The detent lever of an indexing table swings 6 degrees, 300 times an hour, on a fixed post that is to be designed here. The post stands in a 10.2 mm hole through a 5 mm steel plate, whose underside must stay flat because it is shifted on a deck to adjust the stations. Measured up from the plate's top face, the lever's underside runs at 10 mm; the lever is 12 mm thick, turns on a sintered bronze bush of 12 mm bore, 16 mm outside diameter and 12 mm length, and is kept on by an M6 x 12 bolt with a washer 18 mm wide and 1.6 mm thick. The lever tilts the post with an estimated 4 N m at the plate, in a dry hall, and 300 posts are needed a year.

Three diameters, turned with the thread in one chucking, answer plate, lever and bush. The 10 mm foot is only 4 mm long in the 5 mm plate. That leaves a recess of 1 mm for a plug weld from below, so the underside stays flat; S235 is used because it welds well.

The 20 mm collar is 10 mm high. It sets the lever's height and is wider than the 16 mm bush, which therefore runs on a full face. The pin is 11.95 mm, for 0.05 mm of play in the bush, and 12.6 mm long. The washer thus clamps on the pin and leaves the 12 mm lever 0.6 mm free.

The M6 thread is 13 mm deep, and the bolt needs 10.4 mm of it. If the foot alone took the tilt, it would see 4,000 N mm / 98 mm³ = 41 MPa, well within S235. Zinc plating goes on after welding, with pin and thread masked.

The part in CadQuery (millimetres):

```python
"""Pivot post."""

import cadquery as cq

ARM_T = 12
DETENT_T = 5
POST_H = 10
PIVOT_D = 12
PIVOT_FOOT_D, PIVOT_COLLAR_D, PIVOT_PIN_D, PIVOT_TOP, PIVOT_THREAD = 10, 20, PIVOT_D - 0.05, POST_H + ARM_T + 0.6, 13
PITCH = {3: 0.5, 4: 0.7, 5: 0.8, 6: 1, 8: 1.25, 10: 1.5, 12: 1.75, 20: 2.5}

post = (  # its foot is plug welded from below
    cq.Workplane("XY", origin=(0, 0, 1 - DETENT_T))
    .circle(PIVOT_FOOT_D / 2)
    .extrude(DETENT_T - 1)
    .faces(">Z")
    .workplane()
    .circle(PIVOT_COLLAR_D / 2)
    .extrude(POST_H)
    .faces(">Z")
    .workplane()
    .circle(PIVOT_PIN_D / 2)
    .extrude(PIVOT_TOP - POST_H)
    .faces(">Z")
    .edges()
    .chamfer(0.5)
    .faces(">Z")
    .workplane()
    .hole(6, PIVOT_THREAD)
    .faces(">Z")
    .workplane()
    .hole(6 - PITCH[6], PIVOT_THREAD + 3 * PITCH[6])
)

result = post
```
